- Keeps fingers and falling screws out of a toothed belt's pulley. Two identical pieces face each other across the pulley, 240 a year.
- When they are fitted, the upright 12 mm screw that carries the pulley is already in place, with a crossbar above it. The motor follows later.
- Datum: the screw's axis, on the mounting plate.
- Pulley: 28 mm across, top 16 mm up. The bearing cap below it is 40 mm across.
- The belt leaves to the rear, towards a motor whose base starts 25.5 mm from the axis. A pump block closes the front, 21 mm from the axis.
- Guide rods leave 50 mm free on either side. Headroom is 28 mm.
- The plate has an M4 thread 31.5 mm to either side.
- Warm, dry, inside a hood.

Since the screw is already standing, a cover in one piece couldn't go over it. Each half therefore closes in from its own side, and the two meet over the axis with a gap of 0.5 mm.

Each is a strip of 1.5 mm DC01, laser-cut, bent twice and powder-coated: roof, wall and foot. The wall's inner face is 21.5 mm from the axis, 1.5 clear of the bearing cap. The roof's underside is 20 mm up, 4 above the pulley.

The guard is 40 mm long. That leaves 1 mm to the pump block in front and 5.5 to the motor's base behind, where the belt runs out. The roofs' half-round cut-outs form a 15 mm hole round the 12 mm screw.

The foot reaches out to 38 mm, short of the guide rods. One M4 screw through a 4.5 mm hole holds each half.

The model, in build123d:

```python
"""Belt guard. Half of the cover over the upright screw's pulley and belt."""

from build123d import *

SHEET = 1.5
SCREW_D = 12
GUARD, GUARD_FOOT, GUARD_SCREW_Y = (40, 23, 21.5), 38, 31.5  # length, half width, height
CLEARANCE = {3: 3.4, 4: 4.5, 5: 5.5, 6: 6.6}
HANGING = (Align.CENTER, Align.CENTER, Align.MAX)
UP = (0, 0, 1)


def facing(way, point, x_dir=None):
    return Plane(origin=point, x_dir=x_dir, z_dir=way).location


def on_top(z, points):
    return [facing(UP, (x, y, z)) for x, y in points]


def holes(places, d, depth):
    """Holes into the faces that the places stand on; a tapped hole has its thread's diameter."""
    with Locations(*places):
        Cylinder(d / 2, depth, align=HANGING, mode=Mode.SUBTRACT)


def folded(points, t=SHEET, radius=None):
    """Section of a bent sheet: the points run along one face, and the metal lies to their left."""
    near, inner = [Vector(*q) for q in points], radius or t
    lefts = [Vector(UP).cross(b - a).normalized() for a, b in zip(near, near[1:])]
    far = [q + (m + n) * t / (1 + m.dot(n)) for q, m, n in zip(near, [lefts[0], *lefts], [*lefts, lefts[-1]])]
    with BuildSketch() as section:
        add(outline(*near, *far[::-1]))
        for m, n, a, b in zip(lefts, lefts[1:], near[1:], far[1:]):
            outside, inside = (a, b) if m.cross(n).Z > 0 else (b, a)
            fillet(corners_at(section, inside), inner)
            fillet(corners_at(section, outside), inner + t)
    return section.sketch


def outline(*points):
    with BuildSketch() as shape:
        with BuildLine():
            Polyline(*points, close=True)
        make_face()
    return shape.sketch


def corners_at(shape, *points):
    return [shape.vertices().sort_by_distance(p)[0] for p in points]


length, side, height = GUARD
with BuildPart() as guard:
    section = folded([(0.25, height - SHEET), (side - SHEET, height - SHEET), (side - SHEET, 0), (GUARD_FOOT, 0)])
    extrude(Plane.YZ * section, amount=length / 2, both=True)
    holes(on_top(height, [(0, 0)]), SCREW_D + 3, SHEET)
    holes(on_top(SHEET, [(0, GUARD_SCREW_Y)]), CLEARANCE[4], SHEET)

result = guard.part
```
